On a walking trainer's left leg, this cover houses the knee motor and its board, and gives the thigh strap a place to hold. Datum: knee axis, lever's mid-plane; x rear, y up the thigh, z outward, mm.
- Encloses: reducer Ø95; motor Ø94 to z 84; bracket x ±28 up to y 150; warm board with leads x ±35, y 49–85, to z 103.
- A Ø32 link leaves upward at x 0, z 0.
- Lever 32 wide, 10 thick, swings 2° forward, 112° back, plus 3°; it thickens beyond radius 56. Keep out 12 mm fingers; leave 25 at each end.
- M4 threads at (±40, 0), face z 84.
- Inner cover meets it at z −0.5: radius 51, box x ±39 to y 186.
- Strap tape 50 × 44 needs a flat face at z 72, centred on y 116.
- M12 socket faces up at y 90, z 88; Ø3 lead enters the seam behind, y 78.
- Separate lid from z 101.5.
- 60 yearly.

Two boxes of different depth share one barrel. The tall one follows the inner cover up to y 186 and hides the bracket; its outer wall is the flat face at z 72 that the strap's tape needs. The low one goes on outward around the board and stops at y 90, where its roof takes the M12 socket.

The barrel's radius of 51 with a 2.5 mm wall leaves 1 mm round the reducer and ends 5 mm before the lever's thick part.

The material is PA12, printed from powder and painted: the socket's hole and the rear vents would need slides in a mould, too much for 60 a year.

The lever's slot takes 5.8 mm of the inner edge and runs 25 mm beyond both extremes. Half-round notches in the same edge pass the link with 0.5 mm play and grip the 3 mm lead. The outer end stays open for plugging in the board; two lugs there sit on the motor's face. Five 3 mm vents open to the rear.

The part in OpenSCAD (millimetres):

```openscad
// Left knee outer cover.

$fn = 96;

KNEE_RANGE = [-2, 112];
OVERRUN = 3;
LINK_SLEEVE = 32;
SOCKET = 32;
PLATE_BACK = 37;
BRAKE = 84;
COVER_BOSSES = [[-40, 0], [40, 0]];
WALL = 2.5;
BARREL_R = 51;
BOX_HALF = 39;
BOX_TOP = 90;
SEAM = 0.5;
SLOT_HALF = 5.8;
HIP_R = 70;
HIP_OUT = 109;
KNEE_OUT = HIP_OUT;
KNEE_BOX_OUT = 72;
KNEE_BOX_TOP = 186;
LID = 8;
LUG_T = 3;
FINGER = 25;  // a slot ends FINGER beyond its lever, ISO 13854
SOLE_LEAD_Y = 78;
KNEE_PLUG = [0, 88];
CLEAR_M4 = 4.5;
CORNER_R = 6;
EDGE_R = 2;
OPEN_END = KNEE_OUT - LID;
eps = 0.01;

// Half width at the foot, half width at the top, height
TALL = [BOX_HALF, BOX_HALF, KNEE_BOX_TOP];
KNEE_BOX = [BARREL_R - 0.5, 43, BOX_TOP];


module block(x0, x1, y0, y1, z0, z1) {
    translate([min(x0, x1), y0, z0])
        cube([abs(x1 - x0), y1 - y0, z1 - z0]);
}

module box_outline(inset, box) {
    r = CORNER_R - inset;
    foot = box[0] - inset;
    half = box[1] - inset;
    top = box[2] - inset;
    offset(r = r) offset(delta = -r)
        polygon([[-foot, 0], [foot, 0], [half, top], [-half, top]]);
}

// A cover's side view: a circle round the axis, with a box on it.
module outline_of(inset, box) {
    circle(r = BARREL_R - inset, $fn = 192);
    box_outline(inset, box);
}

// The tall box, with its outer edge rounded
module tall_box() {
    hull()
        for (a = [0 : 5 : 90])
            linear_extrude(KNEE_BOX_OUT - EDGE_R + EDGE_R * sin(a))
                box_outline(EDGE_R * (1 - cos(a)), TALL);
}

module shell() {
    difference() {
        union() {
            cylinder(r = BARREL_R, h = OPEN_END, $fn = 192);
            tall_box();
            translate([0, 0, PLATE_BACK])
                linear_extrude(OPEN_END - PLATE_BACK)
                    outline_of(0, KNEE_BOX);
        }
        translate([0, 0, -eps])
            linear_extrude(KNEE_BOX_OUT - WALL + eps)
                outline_of(WALL, TALL);
        // the low box keeps an inner side, where it stands beyond the tall one
        translate([0, 0, PLATE_BACK + WALL])
            linear_extrude(OPEN_END - PLATE_BACK - WALL + eps)
                outline_of(WALL, KNEE_BOX);
    }
}

function spoke(a, x, y) = [x * cos(a) - y * sin(a), x * sin(a) + y * cos(a)];

// What a bar of width 2 x half along +y sweeps between two angles, counted toward -x.
module fan(start, end, half, reach = 200) {
    middle = (start + end) / 2;
    polygon([
        spoke(middle, 0, -half / sin((end - start) / 2)),
        spoke(start, half, reach),
        spoke(middle, 0, 2 * reach),
        spoke(end, -half, reach)
    ]);
}

module lever_slot(forward, backward) {
    start = 180 - forward - OVERRUN;
    end = 180 + backward + OVERRUN;
    side = SOCKET / 2 + FINGER;
    translate([0, 0, -SLOT_HALF])
        linear_extrude(2 * SLOT_HALF) {
            fan(start, end, SOCKET / 2);
            rotate(start) square([side, 2 * HIP_R]);
            rotate(end) translate([-side, 0]) square([side, 2 * HIP_R]);
        }
}

// An outer cover is open under its lid, and has two lugs for the lid's screws.
module lugs() {
    difference() {
        for (p = COVER_BOSSES)
            block(0.85 * p[0], sign(p[0]) * (BARREL_R - 1.5), -6, 6, BRAKE, BRAKE + LUG_T);
        for (p = COVER_BOSSES)
            translate([p[0], p[1], BRAKE - eps])
                cylinder(d = CLEAR_M4, h = LUG_T + 2 * eps);
    }
}


difference() {
    shell();

    lever_slot(-KNEE_RANGE[0], KNEE_RANGE[1]);

    translate([0, KNEE_BOX_TOP - 5, 0])
        rotate([-90, 0, 0])
            cylinder(d = LINK_SLEEVE + 1, h = 6);

    // grips the sole's lead in the seam
    translate([BOX_HALF - 5, SOLE_LEAD_Y, -SEAM / 2])
        rotate([0, 90, 0])
            cylinder(d = 3, h = 6);

    translate([KNEE_PLUG[0], BOX_TOP + 1, KNEE_PLUG[1]])
        rotate([90, 0, 0])
            cylinder(d = 12.4, h = WALL + 2);

    // vents
    for (k = [0 : 4])
        block(BOX_HALF - 5, BOX_HALF + 1, 120, 160, 24 + 8 * k, 27 + 8 * k);
}
lugs();
```
